We need 600 of these a year, six to a pump. Three near the top lift the 680 kg pump and three near the bottom steady it while it is turned upright.

Each sits on a vertical mild steel cylinder, 900 mm across. Take its centre on the wall as datum. At the upper places a 16 mm copper water tube runs round the wall, its axis 15 to 19 mm below the datum, and your part must straddle it. The next turn's upper edge is 62 mm below the datum at the closest place. A flange begins 97 mm above and stands out 80 mm from the wall.

Your part must take a shackle 30 mm thick without it touching the tube. Design for 2.4 kN upward on each; the pump's uneven weight can add a tenth on two of them. Indoor use, painted surroundings.

A bent bar gives two feet with a gap between them, which is what straddling the water tube needs. I use 25 mm round S235, bent hot and welded straight to the mild steel wall.

The legs are 90 mm apart on centre, so 65 mm stays open between them. The lower leg's outer edge is 57.5 mm below the datum, 4.5 mm clear of the next turn. Straight legs of 100 mm and a 45 mm bend put the inside of the crown 132.5 mm from the wall. That leaves 116.5 mm beyond the tube for the shackle.

For strength I take the pull at the end of the straight upper leg and ignore help from the lower one: 2,400 × 100 / 1,534 = 156 MPa, or 172 MPa with the extra tenth, against a yield of 225 MPa at this thickness. A 20 mm bar would reach 336 MPa. The bend radius is under twice the bar's diameter, so the bar is bent hot.

The flange sets the length of the legs. To pass it, a 30 mm shackle pulled straight up needs the inside of the crown at least 110 mm from the wall. Legs of 40 mm in a 20 mm bar would fall 35 mm short, and the sling would bear on the flange's edge. A shackle at the end of the 100 mm straight leg, on a sling that hangs plumb from a lifting frame, clears the flange by 5 mm.

CAD program (CadQuery, mm):

```python
"""Lifting loop."""

import cadquery as cq

LOOP_BAR, LOOP_R, LOOP_LEG = 25, 45, 100  # the legs carry the shackle out past the flange

path = (
    cq.Workplane("YZ")
    .moveTo(-LOOP_R, 0)
    .lineTo(-LOOP_R, LOOP_LEG)
    .threePointArc((0, LOOP_LEG + LOOP_R), (LOOP_R, LOOP_LEG))
    .lineTo(LOOP_R, 0)
)

result = (
    cq.Workplane("XY", origin=(0, -LOOP_R, 0))
    .circle(LOOP_BAR / 2)
    .sweep(path)
)
```
